We need 500 a year of the left frame wall of a tracked mower that works in wet and salt; its outer face stands 300 mm from the centreline, and positions are (x forward, z up) from the ground at mid-machine. Outside it sits a gearmotor with output at (-200, 290) and four M8 bolts, at (±66, 0) and (±40, -52) from it, turned 12° forward, while its 108 mm motor passes inboard, 56 above the output; crank bosses of 20 mm lie at (299, 320) and (-25, 320) and need a second wall, 34 inboard, hung from this plate. M10 bolts at (312, 162) and (352, 166) hold a push arm whose 1,000 N side load goes into an outside brace at z 143, M8 bolts at (-352, 295) and (-320, 322) hold a box, a cross member joins at x 370 to 420 up to z 346, and a track beam bearing half of 1,500 N joins outside at z 149 to 153, x ±264. Knees under that beam reach down the plate to z 105, and a battery case is welded to the plate's rear edge at x -264. On top, an M6 bolt at x -120, 281 mm from the centreline, holds a cover post, and an actuator's lead comes up through a grommet in a 14 mm hole at x 22, 280 mm from the centreline.

One sheet can be both wall and rail. I cut it from 4 mm S355MC, a cold-forming grade that takes the fold's inner radius of 4 mm, and fold the top edge inward by 34 mm, from x -132 to 370. The plate is painted after welding, against the wet and salt. The flange stiffens the plate and gives the second wall something to hang from, so each crank boss is held at both ends.

The motor has to pass through the plate, so a notch of 56 mm radius is cut into the top edge. It leaves about 2 mm at the motor's sides. The gearmotor's four holes are 10 mm for M8 bolts, so that it can shift by a millimetre each way while its shaft is lined up.

Ahead of the gearmotor the plate splits. The upper limb runs to x 420 for the cross member. The lower one, 52 mm deep, reaches x 374 beside the push arm. Bare, that limb would be far too weak sideways, so its lower edge runs at z 140, just under the brace that is welded to it.

The part in FreeCAD (millimetres):

```python
"""Left side plate. x and z are as in the brief; y = 0 is the outer face, 300 from the centreline, and y points outward."""

import FreeCAD as App
import Part
from FreeCAD import Vector
from math import atan2, cos, degrees, hypot, radians, sin, tan


def polar(length, angle, start=(0, 0)):
    return start[0] + length * cos(radians(angle)), start[1] + length * sin(radians(angle))


def turned(point, angle, start=(0, 0)):
    return polar(hypot(*point), angle + degrees(atan2(point[1], point[0])), start)


PLATE = 4
CLEAR = {3: 3.4, 4: 4.5, 5: 5.5, 6: 6.6, 8: 9, 10: 11, 12: 12.5}
SPROCKET = (-200, 290)
MOTOR_OFFSET = 56
MOTOR_LEAN = 12
GEAR_BOLTS, GEAR_BOLT_HOLE = [(-66, 0), (66, 0), (-40, -52), (40, -52)], 10  # the wide holes let the gearmotor shift while its shaft is lined up
FRAME_Y = 300
RAIL_Z = 346
RAIL_W = 34
FRAME_NOSE = 420
FRAME_SILL = 105
MEMBER_W = 50
RAIL_END = FRAME_NOSE - MEMBER_W
NOTCH_R = 56
NOTCH_X = round(SPROCKET[0] + MOTOR_OFFSET * sin(radians(MOTOR_LEAN)))
LEAD_HOLE, LEAD_HOLE_D = (22, 280), 14
BEAM_TOP_END = 264
PRONG_END = 374
CASE_FRONT = -BEAM_TOP_END
CRANK_X = (299, -25)
PIVOT_Z = 320
BOSS_D = 20
BOX_BOLTS = [(-352, 295), (-320, 322)]
POST = (-120, 281)
PUSH_ARM_BOLTS = [(312, 162), (352, 166)]


def outline(*corners):
    """A closed outline through corners (point,) or (point, radius)."""
    edges, ends = [], []
    for i, (corner, *radius) in enumerate(corners):
        if not radius:
            ends.append((corner, corner, None))
            continue
        r = radius[0]
        before = (corners[i - 1][0] - corner).normalize()
        after = (corners[(i + 1) % len(corners)][0] - corner).normalize()
        half = before.getAngle(after) / 2
        reach = r / tan(half)
        middle = corner + (before + after).normalize() * (r / sin(half) - r)
        ends.append((corner + before * reach, corner + after * reach, middle))
    for i, (first, last, middle) in enumerate(ends):
        previous = ends[i - 1][1]
        if previous.distanceToPoint(first) > 1e-6:
            edges.append(Part.LineSegment(previous, first).toShape())
        if middle is not None:
            edges.append(Part.Arc(first, middle, last).toShape())
    return Part.Face(Part.Wire(edges))


def in_xz(*corners):
    return outline(*[(Vector(c[0], 0, c[1]), *c[2:]) for c in corners])


def holes(d, *spots):
    """Drills through the plate at spots (x, z)."""
    return [Part.makeCylinder(d / 2, PLATE, Vector(x, 0, z), Vector(0, -1, 0)) for x, z in spots]


bend_z, prong_top, ear_end = RAIL_Z - 2 * PLATE, 192, -367
plate = in_xz((CASE_FRONT, FRAME_SILL), (255, FRAME_SILL, 20), (285, 140, 20), (PRONG_END, 140, 15), (PRONG_END, prong_top, 15), (232, prong_top, 25),
              (232, 279, 45), (FRAME_NOSE, 279, 8), (FRAME_NOSE, RAIL_Z, 2), (RAIL_END + PLATE, RAIL_Z), (RAIL_END + PLATE, bend_z - 5, 1.5),
              (RAIL_END, bend_z - 5, 1.5), (RAIL_END, bend_z), (-335, bend_z, 8), (-335, 309, 6), (ear_end, 309, 10), (ear_end, 250, 20),
              (CASE_FRONT, 250, 15)).extrude(Vector(0, -PLATE, 0))
plate = plate.cut(
    holes(2 * NOTCH_R, (NOTCH_X, bend_z))
    + holes(BOSS_D, *[(x, PIVOT_Z) for x in CRANK_X])
    + holes(GEAR_BOLT_HOLE, *[turned(p, -MOTOR_LEAN, SPROCKET) for p in GEAR_BOLTS])
    + holes(CLEAR[10], *PUSH_ARM_BOLTS)
    + holes(CLEAR[8], *BOX_BOLTS)
)

# the rail, bent inward from the top of the plate
start, root = NOTCH_X + NOTCH_R, -2 * PLATE
rail = outline(
    (Vector(start, 0, bend_z),),
    (Vector(start, 0, RAIL_Z), 2 * PLATE),
    (Vector(start, -RAIL_W, RAIL_Z),),
    (Vector(start, -RAIL_W, RAIL_Z - PLATE),),
    (Vector(start, -PLATE, RAIL_Z - PLATE), PLATE),
    (Vector(start, -PLATE, bend_z),),
).extrude(Vector(RAIL_END - start, 0, 0))

# the tab at the front end of the rail
tab_z = RAIL_Z - PLATE
tab = outline(
    (Vector(RAIL_END - 40, root - 1, tab_z),),
    (Vector(RAIL_END - 40, -RAIL_W, tab_z),),
    (Vector(RAIL_END - 4, -RAIL_W, tab_z), 28),
    (Vector(RAIL_END - 4, -RAIL_W - 30, tab_z),),
    (Vector(RAIL_END, -RAIL_W - 30, tab_z),),
    (Vector(RAIL_END, root - 1, tab_z),),
).extrude(Vector(0, 0, PLATE))

plate = plate.fuse(rail.fuse(tab).removeSplitter()).removeSplitter()
plate = plate.cut([
    Part.makeCylinder(CLEAR[6] / 2, RAIL_Z - bend_z, Vector(POST[0], POST[1] - FRAME_Y, bend_z)),
    Part.makeCylinder(LEAD_HOLE_D / 2, RAIL_Z - bend_z, Vector(LEAD_HOLE[0], LEAD_HOLE[1] - FRAME_Y, bend_z)),
])

result = plate.removeSplitter()
Part.show(result)
```
